This piece carries the heel of the shoe on a skate that adjusts in length. Measure x from the joint between the two foot plates toward the heel, and z from the top face.

- An M5 carriage bolt at x = 16 clamps the plate to a rail 27.6 mm wide below. The rail's slot stops the bolt's 5 mm square neck from turning; its head is 13 mm across.
- A guide key, 3.5 mm long and 5.3 mm wide, comes up through the plate at x = 6.
- The truck's bracket hangs from four 4 mm rivets at x = 37 and 59, y = ±25.
- A plastic heel cup, 38 mm inside radius about x = 48, covers everything behind x = 63. Three 5 mm rivets hold it at z = 8.5, at 0 and ±46 degrees round the heel.

All of 960 N may come on the heel. With a shoe bridging both plates, the truck pushes up with 480 N at x = 54. Used outdoors; 200,000 a year.

The plate has to resist bending between bolt and bracket, and also offer an upright face for the cup's rivets. One pressing in 1.5 mm S355MC strip does both.

With a bridging shoe the truck's force has a lever of 54 - 16 = 38 mm to the bolt, or 480 x 0.038 = 18.2 N m. Flat sheet is weak there. I turn the edge down to a rim 5.2 mm deep and press in two ribs, 2.4 mm high and 28 mm apart, that run from beside the bolt's head to the bracket's rivets.

Behind x = 63 the sheet turns up instead, to a curved back 19 mm high at the cup's 38 mm radius. A short flat neck parts it from the rim, since the edge cannot turn both ways at one place.

The bolt's hole is round, 7.5 mm: it passes the square neck and has no corners to start cracks. Holes are pierced after forming, so that forming cannot shift them. Paint protects the steel.

The model, in FreeCAD:

```python
"""Heel plate. Here the heel points to -x, so the brief's x changes sign, and z counts from the ground: the top face lies at z = 83."""

import FreeCAD as App
import Part
from FreeCAD import Vector
from math import atan, cos, radians, sin, tan

DECK, PLATE_T, PLATE_R = 83, 1.5, 3  # height of the top face, sheet, inside radius
UNDER = DECK - PLATE_T
PLATE_HALF, WAIST_HALF, TAPER_X, TAPER_R = 38, 19, 26, 25
PLATE_GAP, RIM = 1, 5.2
HEEL_X = -48  # centre of the round end
SWAGE_Y, SWAGE_H, SWAGE_TOP, SWAGE_SLOPE = 14, 2.4, 4.2, 45  # two flat-topped ribs, from the bolt's head to the rivets, stiffen the plate
SWAGE_START, SWAGE_END = 13.5, 50
BACK_H, BACK_END_X, BACK_END_R, RIM_END_X = 19, -63, 14, -59
RIVET_HOLE = 4.2
HEEL_RIVET_HOLE = 5.2
HEEL_RIVET_Z = 91.5
HEEL_RIVET_ANGLES = (-46, 0, 46)
BOLT_X = 16
SLOT_W = 5.5
NECK_HOLE = 7.5  # passes the square neck, which the rail's slot keeps from turning
TONGUE_X = 6
TONGUE_L = 3.5
BRACKET_RIVETS = [(-59, 25), (-37, 25)]


def both_sides(points):
    return [(x, side * y) for x, y in points for side in (-1, 1)]


def corner_arc(start, corner, end):
    """Arc from start to end, tangent to the two lines that meet at the corner."""
    w = (end - start).Length / (2 * (corner - start).Length)
    middle = (start + end + corner * (2 * w)) * (1 / (2 + 2 * w))
    return Part.Arc(start, middle, end)


def swage(inset):
    """All that lies under a rib's top face, or under its groove."""
    slope = radians(SWAGE_SLOPE)
    top = SWAGE_TOP - inset * tan(slope / 2)
    foot = top + SWAGE_H / tan(slope)
    edge = foot + (PLATE_T + inset) / 2
    top_t = (2 * PLATE_T - inset) * tan(slope / 2)  # from each corner to the ends of its arc
    foot_t = (PLATE_T + inset) * tan(slope / 2)
    reach = (SWAGE_END - SWAGE_START) / 2

    top_arc = corner_arc(
        Vector(0, top - top_t, SWAGE_H - inset),
        Vector(0, top, SWAGE_H - inset),
        Vector(0, top + top_t * cos(slope), SWAGE_H - inset - top_t * sin(slope)),
    )
    foot_arc = corner_arc(
        Vector(0, foot - foot_t * cos(slope), -inset + foot_t * sin(slope)),
        Vector(0, foot, -inset),
        Vector(0, foot + foot_t, -inset),
    )
    rest = Part.makePolygon([
        foot_arc.EndPoint,
        Vector(0, edge, -inset),
        Vector(0, edge, -PLATE_R),
        Vector(0, 0, -PLATE_R),
        Vector(0, 0, SWAGE_H - inset),
        top_arc.StartPoint,
    ])
    half = Part.Face(Part.Wire([
        top_arc.toShape(),
        Part.makeLine(top_arc.EndPoint, foot_arc.StartPoint),
        foot_arc.toShape(),
        *rest.Edges,
    ]))

    side = half.translated(Vector(-reach, 0, 0)).extrude(Vector(2 * reach, 0, 0))
    end = half.translated(Vector(reach, 0, 0)).revolve(Vector(reach, 0, 0), Vector(0, 0, -1), 180)
    rib = side.multiFuse([
        side.mirror(Vector(0, 0, 0), Vector(0, 1, 0)),
        end,
        end.mirror(Vector(0, 0, 0), Vector(1, 0, 0)),
    ]).removeSplitter()
    return [rib.translated(Vector(SWAGE_END - reach, y, DECK)) for y in (-SWAGE_Y, SWAGE_Y)]


def pan(inset, depth):
    """The plate's body toward +x, to its outer face or inset by the sheet; it runs on past the waist."""
    centre = -HEEL_X
    slope = (PLATE_HALF - WAIST_HALF) / TAPER_X
    waist = WAIST_HALF - 10 * slope
    angle = atan(slope)
    t = TAPER_R * tan(angle / 2)
    arc_x, arc_y = TAPER_X - t * cos(angle), PLATE_HALF - t * sin(angle)
    z = DECK - inset

    right = corner_arc(
        Vector(arc_x, -arc_y, z),
        Vector(TAPER_X, -PLATE_HALF, z),
        Vector(TAPER_X + t, -PLATE_HALF, z),
    )
    heel = Part.Arc(
        Vector(centre, -PLATE_HALF, z),
        Vector(centre + PLATE_HALF, 0, z),
        Vector(centre, PLATE_HALF, z),
    )
    left = corner_arc(
        Vector(TAPER_X + t, PLATE_HALF, z),
        Vector(TAPER_X, PLATE_HALF, z),
        Vector(arc_x, arc_y, z),
    )
    rest = Part.makePolygon([
        left.EndPoint,
        Vector(-10, waist, z),
        Vector(-10, -waist, z),
        right.StartPoint,
    ])
    profile = Part.Face(Part.Wire([
        right.toShape(),
        Part.makeLine(right.EndPoint, heel.StartPoint),
        heel.toShape(),
        Part.makeLine(heel.EndPoint, left.StartPoint),
        left.toShape(),
        *rest.Edges,
    ]))
    if inset:
        profile = profile.makeOffset2D(-inset)
    body = profile.extrude(Vector(0, 0, inset - depth))
    rim = [e for e in body.Edges if e.BoundBox.ZMin > z - 0.1 and e.BoundBox.XMax > 0]
    body = body.makeFillet(PLATE_R + PLATE_T - inset, rim)
    return body.multiFuse(swage(inset)).removeSplitter()


def heel_dish(inset, height):
    """The room of the upright back, to its outer face or inset by the sheet."""
    z = UNDER + inset
    dish = Part.makeCylinder(PLATE_HALF - inset, height, Vector(HEEL_X, 0, z))
    bottom = [e for e in dish.Edges if e.BoundBox.ZMax < z + 0.1]
    return dish.makeFillet(PLATE_R + PLATE_T - inset, bottom)


plate = (
    pan(0, RIM)
    .cut(pan(PLATE_T, 2 * RIM))
    .common(Part.makeBox(-RIM_END_X - PLATE_GAP / 2, 100, 100, Vector(PLATE_GAP / 2, -50, DECK - 50)))
    .rotated(Vector(0, 0, 0), Vector(0, 0, 1), 180)
)

back_arc = corner_arc(
    Vector(BACK_END_X, -70, DECK + BACK_H - BACK_END_R),
    Vector(BACK_END_X, -70, DECK + BACK_H),
    Vector(BACK_END_X - BACK_END_R, -70, DECK + BACK_H),
)
back_rest = Part.makePolygon([
    back_arc.EndPoint,
    Vector(-100, -70, DECK + BACK_H),
    Vector(-100, -70, 70),
    Vector(BACK_END_X, -70, 70),
    back_arc.StartPoint,
])
back_side = Part.Face(Part.Wire([back_arc.toShape(), *back_rest.Edges]))
back = (
    heel_dish(0, BACK_H + PLATE_T)
    .cut(heel_dish(PLATE_T, 2 * BACK_H))
    .common(back_side.extrude(Vector(0, 140, 0)))
)
for a in HEEL_RIVET_ANGLES:
    hole = Part.makeCylinder(
        HEEL_RIVET_HOLE / 2, 2 * PLATE_HALF, Vector(HEEL_X, 0, HEEL_RIVET_Z), Vector(-1, 0, 0)
    )
    back = back.cut(hole.rotated(Vector(HEEL_X, 0, 0), Vector(0, 0, 1), a))

# the neck between back and rim
neck = Part.makeCylinder(PLATE_HALF - PLATE_R - PLATE_T, PLATE_T, Vector(HEEL_X, 0, UNDER)).common(
    Part.makeBox(RIM_END_X - BACK_END_X, 2 * PLATE_HALF, 20, Vector(BACK_END_X, -PLATE_HALF, UNDER - 10))
)

rivet_holes = [
    Part.makeCylinder(RIVET_HOLE / 2, PLATE_T, Vector(x, y, UNDER)) for x, y in both_sides(BRACKET_RIVETS)
]
neck_hole = Part.makeCylinder(NECK_HOLE / 2, PLATE_T, Vector(-BOLT_X, 0, UNDER))
slot_l = TONGUE_L + 0.4
tongue_slot = Part.makeBox(slot_l, SLOT_W, PLATE_T, Vector(-TONGUE_X - slot_l / 2, -SLOT_W / 2, UNDER))
tongue_slot = tongue_slot.makeFillet(0.5, [e for e in tongue_slot.Edges if e.BoundBox.ZLength > PLATE_T / 2])

result = plate.multiFuse([back, neck]).cut([*rivet_holes, neck_hole, tongue_slot]).removeSplitter()
Part.show(result)
```
